The part sits on the shaft of a small 6 V motor and drives an acetal crown gear of 27 teeth, module 0.5, 20 degrees, at 3:1. The shaft is 2 mm across and ends 9 mm from the motor's face. From 4.4 to 7.9 mm it has ten knurled ridges, 2.2 mm over their tips.

The crown's axis crosses the shaft squarely, 14.15 mm from the motor's face, and its teeth lie between 6.45 and 7.85 mm from that face. Once on the shaft, the part has to pass through a 6.2 mm hole as the motor is fitted. It must not slip at the stall torque of 2.2 mN m, and it runs greased at 9,600 rpm. 10,000 are wanted each year.

Nine teeth give the ratio. I mould it in nylon, which pairs well with the acetal crown and is tough enough to be pressed over a knurl without splitting.

So few teeth would be badly undercut, so the profile is shifted by +0.3. That makes the tips 5.8 mm across, which still passes the 6.2 mm hole with 0.2 mm a side. The roots are 3.55 mm across and leave 0.8 mm of wall round the bore.

The bore is 1.95 mm: 0.05 tight on the plain shaft, while the ridges bite 0.125 mm a side and carry the torque. A flared mouth starts it straight.

It is 4.5 mm long. Placed from 3.9 to 8.4 mm, it covers the whole knurl with 0.5 mm over at each end, and the crown's teeth with it. At stall the teeth see 2.2 / 2.25 = 1 N. The gate is on an end face, under a tooth, away from the flanks.

The part in build123d (millimetres):

```python
"""Pinion. z = 0 is its flared end, which faces the motor, 3.9 mm from the motor's face; z runs toward the shaft's end."""

import math
from build123d import *

MODULE, PRESSURE, BACKLASH = 0.5, 20, 0.09
PINION_TEETH = 9
PINION_SHIFT = 0.3
PINION_LONG = 4.5
PINION_BORE = 1.95
LOW = (Align.CENTER, Align.CENTER, Align.MIN)


def polar(radius, angle):
    return radius * math.cos(angle), radius * math.sin(angle)


def tooth_angle(teeth, shift, radius):
    """Half the angle that an involute tooth spans at this radius."""
    involute = lambda a: math.tan(a) - a
    pitch, pressure = MODULE * teeth / 2, math.radians(PRESSURE)
    thick = MODULE * (math.pi / 2 + 2 * shift * math.tan(pressure)) - BACKLASH / 2
    return thick / (2 * pitch) + involute(pressure) - involute(math.acos(min(pitch * math.cos(pressure) / radius, 1)))


def spur(teeth, shift=0.0, turn=0.0):
    """Spur gear with a tooth on +x, or `turn` pitches on from there."""
    pitch = MODULE * teeth / 2
    root, tip = pitch - MODULE * (1.25 - shift), pitch + MODULE * (1 + shift)
    start = max(pitch * math.cos(math.radians(PRESSURE)), root - 0.1)
    with BuildSketch() as tooth:
        with BuildLine():
            flank = [polar(r, tooth_angle(teeth, shift, r)) for r in (start, (start + tip) / 2, tip)]
            other = [(x, -y) for x, y in flank]
            ThreePointArc(*flank)
            ThreePointArc(*other)
            Line(flank[-1], other[-1])
            Polyline(flank[0], (0, 0), other[0])
        make_face()
    with BuildSketch() as gear:
        Circle(root)
        with PolarLocations(0, teeth, turn * 360 / teeth):
            add(tooth.sketch)
    return gear.sketch


with BuildPart() as pinion:
    with BuildSketch():
        add(spur(PINION_TEETH, PINION_SHIFT))
        Circle(PINION_BORE / 2, mode=Mode.SUBTRACT)
    extrude(amount=PINION_LONG)
    Cone(PINION_BORE / 2 + 0.3, PINION_BORE / 2, 0.3, align=LOW, mode=Mode.SUBTRACT)

result = pinion.part
```
